A servo motor drives a vertical ball screw from above through a disc coupling. The welded seat on the machine's tower may lie up to 1 mm out of line with the screw. Design the piece between seat and motor that lets the fitter bring them into line. Positions are from the screw's axis.

- Motor: flange 130 mm square and 12 mm thick, pilot 110 mm, four holes for M8 x 25 on a 145 mm circle at the corners, shaft pointing down. The brake that holds the axis at rest is inside it.
- Seat: ground flat and level, with four M10 threads at x = ±112, y = ±28 mm. It reaches 185 mm to each side, 86 to the front and 99 to the rear. It is open in the middle for the coupling.
- Load: 28.7 N·m peak torque and the 11 kg motor. The screw's thrust is taken elsewhere.
- The motor must come off and go back without new alignment.

We build 30 machines a year.

The brief asks for a piece that slides on the seat, is clamped, and then stays put when the motor is removed. So the motor and the seat get separate screws.

The plate is 260 x 140 x 20 mm, laser cut from ground S235 plate. Its faces are parallel as bought, and only the 110 mm pilot is bored. The fitter clocks that bore in from the screw's end, then tightens the plate.

Its four holes for the M10 screws are 13 mm, which gives 1.5 mm of shift each way against the 1 mm expected. They lie 47 mm outside the motor's flange, so a key reaches them with the motor in place or off. Each screw needs a 20 mm washer: at full shift, its 16 mm head only just reaches the far edge of the hole.

Peak torque asks little of the clamping: 28.7 N·m at 115 mm radius is 250 N, shared by four screws.

The M8 threads go right through the 20 mm, and the motor's screws stand 13 mm deep in them. Beside the bore, the plate is still 15 mm wide.

The plate keeps the alignment when the motor comes off, but the brake leaves with the motor. The vertical axis must stand on a prop before the coupling's clamp or the motor's screws are loosened, or it can drop.

CAD program (FreeCAD, mm):

```python
"""Z motor plate."""

import FreeCAD as App
import Part
from FreeCAD import Vector
import math

DOWN = Vector(0, 0, -1)
SIDES = (-1, 1)
LEAD_IN = 0.5
SERVO_Z = {"frame": 130, "pilot": 110, "pcd": 145, "screw": 8}
DRIVE_BOLT_HOLE = 13
MOTOR_PLATE_T, MOTOR_PLATE_HALF = 20, 130
MOTOR_BOLTS = [(a * 112, b * 28) for a in SIDES for b in SIDES]  # a motor plate shifts 1.5 each way, and is clocked in from its screw's journal


def circle(pcd, angles):
    """Points on a bolt circle: so many, or at the given angles."""
    angles = [k * 360 / angles for k in range(angles)] if isinstance(angles, int) else angles
    return [(pcd / 2 * math.cos(math.radians(a)), pcd / 2 * math.sin(math.radians(a))) for a in angles]


def corners(pcd):
    return circle(pcd, (45, 135, 225, 315))


def at_z(z, spots):
    return [Vector(x, y, z) for x, y in spots]


def holes(points, way, d, depth):
    return [Part.makeCylinder(d / 2, depth, p, way) for p in points]


def sinks(points, way, d, small):
    """90 degree countersinks and lead-ins, from d down to the hole."""
    return [Part.makeCone(d / 2, small / 2, (d - small) / 2, p, way) for p in points]


def bore(point, way, d, depth):
    """A seat with its lead-in."""
    return holes([point], way, d, depth) + sinks([point], way, d + 2 * LEAD_IN, d)


def motor_seat(motor, depth):
    """Pilot bore and tapped holes under a motor whose face lies on z = 0."""
    return (bore(Vector(0, 0, 0), DOWN, motor["pilot"], depth)
            + holes(at_z(0, corners(motor["pcd"])), DOWN, motor["screw"], depth))


motor = SERVO_Z

half_width = motor["frame"] / 2 + 5
plate = Part.makeBox(2 * MOTOR_PLATE_HALF, 2 * half_width, MOTOR_PLATE_T,
                     Vector(-MOTOR_PLATE_HALF, -half_width, -MOTOR_PLATE_T))
upright = [e for e in plate.Edges if abs(e.BoundBox.ZLength - MOTOR_PLATE_T) < 0.01]
plate = plate.makeFillet(10, upright)

for tool in motor_seat(motor, MOTOR_PLATE_T):
    plate = plate.cut(tool)
for tool in holes(at_z(0, MOTOR_BOLTS), DOWN, DRIVE_BOLT_HOLE, MOTOR_PLATE_T):
    plate = plate.cut(tool)

result = plate.removeSplitter()
Part.show(result)
```
